The part joins a servo motor, a strain wave gear and a robot's base on one vertical axis. Datum: the motor's mounting face, up being toward the gear.

- **Motor, below:** pilot Ø50 h7 × 3 mm, four M5 screws on Ø70. Its shaft has its own seal.
- **Gear, above:** Ø110 outside. Its fixed ring has a Ø85 h6 pilot, an O-ring in its lower face and sixteen M4 threads on Ø77, 11 mm deep. Its face must lie 15.5 mm up, so that the wave generator sits right on the motor's shaft.
- **Base:** bore Ø126 with a ledge at height 0, open inside Ø88. Twelve M4 threads on Ø118. The whole drive must lift out upward.

The wave generator may run 0.02 mm off centre, and 0.005 mm of that is already used up elsewhere. The joint carries 98 N·m of torque and 104 N·m of tilt. Gear grease must not reach the motor. Yearly need: 500.

Centring decides the process. The Ø50 and Ø85 bores are turned in one chucking to N6, together with the outside, so the bores share an axis. Motor and gear can then shift only by the play of their pilots, at most 0.013 and 0.006 mm. That puts the wave generator 0.013 / 2 + 0.006 / 2 + 0.005 = 0.0145 mm off centre at most; with H6 bores it could be 0.0475 mm. A pilot may be up to 0.038 mm tight, so its screws draw it in evenly. The program has both bores at nominal size, so the drawing must state N6. I use 6061.

The disc is Ø125.88, which slides into the base. It is 15.5 mm thick under the gear, with a 3 mm lip round the gear's pilot.

The sixteen gear screws go in from the motor's side, with their heads sunk 4.5 mm. Their circle is turned by 11.25°, so the four blind M5 threads for the motor fall between them. At 98 N·m each gear screw takes 98 / 0.0385 / 16 = 159 N.

Twelve through holes on Ø118 lie outside the gear. A driver reaches them from above with the drive complete. A groove 1.15 mm deep in the face toward the motor holds an O-ring against grease.

CAD program (CadQuery, mm):

```python
"""Shoulder seat."""

import cadquery as cq

PITCH = {3: 0.5, 4: 0.7, 5: 0.8, 6: 1, 8: 1.25}  # ISO 261 coarse threads
CLEAR = {3: 3.4, 4: 4.5, 5: 5.5, 6: 6.6, 8: 9}  # ISO 273 medium clearance holes
COUNTERBORE = {3: (6, 3.5), 4: (7.5, 4.5), 6: (11, 6.5)}
LEAD_IN = 0.5  # chamfer on pilots, seats and shaft ends
WIDE_SLIP = 0.12

BIG_MOTOR_PILOT = 50
BIG_MOTOR_CIRCLE = 70
BIG_MOTOR_SCREW = 5
SHOULDER_GEAR_PILOT = 85  # size 25 hat type
SHOULDER_GEAR_INNER_CIRCLE = 77
GEAR_DECK = 15.5  # from the motor's flange to the circular spline
CORD, GROOVE_W, GROOVE_H = 1.5, 2, 1.15  # O-rings and their grooves
MOTOR_SEAL = 53
SEAT_D = 126
SEAT_LIP = 3
SEAT_CIRCLE = 118  # outside the gear, so that the shoulder drive is unscrewed and lifted out from above
TAP_DEPTH = 10.5

# Turned body
seat = (
    cq.Workplane("XY")
    .circle((SEAT_D - WIDE_SLIP) / 2)
    .extrude(GEAR_DECK + SEAT_LIP)
    .faces(">Z")
    .workplane()
    .cboreHole(BIG_MOTOR_PILOT, SHOULDER_GEAR_PILOT, SEAT_LIP)
)
seat = seat.faces(">Z").edges().chamfer(LEAD_IN)
seat = seat.edges(cq.selectors.RadiusNthSelector(0)).chamfer(LEAD_IN)  # both ends of the motor's pilot bore
seat = seat.faces("<Z").edges(cq.selectors.RadiusNthSelector(-1)).chamfer(1)

# Seal groove and holes, all from the motor's side
result = (
    seat.faces("<Z")
    .workplane(origin=(0, 0, 0))
    .circle((MOTOR_SEAL + CORD + GROOVE_W) / 2)
    .circle((MOTOR_SEAL + CORD - GROOVE_W) / 2)
    .cutBlind(-GROOVE_H)
    # gear screws
    .polarArray(SHOULDER_GEAR_INNER_CIRCLE / 2, 11.25, 360, 16)
    .cboreHole(CLEAR[4], *COUNTERBORE[4])
    # blind taps for the motor: thread, then core
    .polarArray(BIG_MOTOR_CIRCLE / 2, 45, 360, 4)
    .hole(BIG_MOTOR_SCREW, TAP_DEPTH)
    .polarArray(BIG_MOTOR_CIRCLE / 2, 45, 360, 4)
    .hole(BIG_MOTOR_SCREW - PITCH[BIG_MOTOR_SCREW], TAP_DEPTH + 2.5 * PITCH[BIG_MOTOR_SCREW])
    # base screws
    .polarArray(SEAT_CIRCLE / 2, 15, 360, 12)
    .hole(CLEAR[4])
)
```
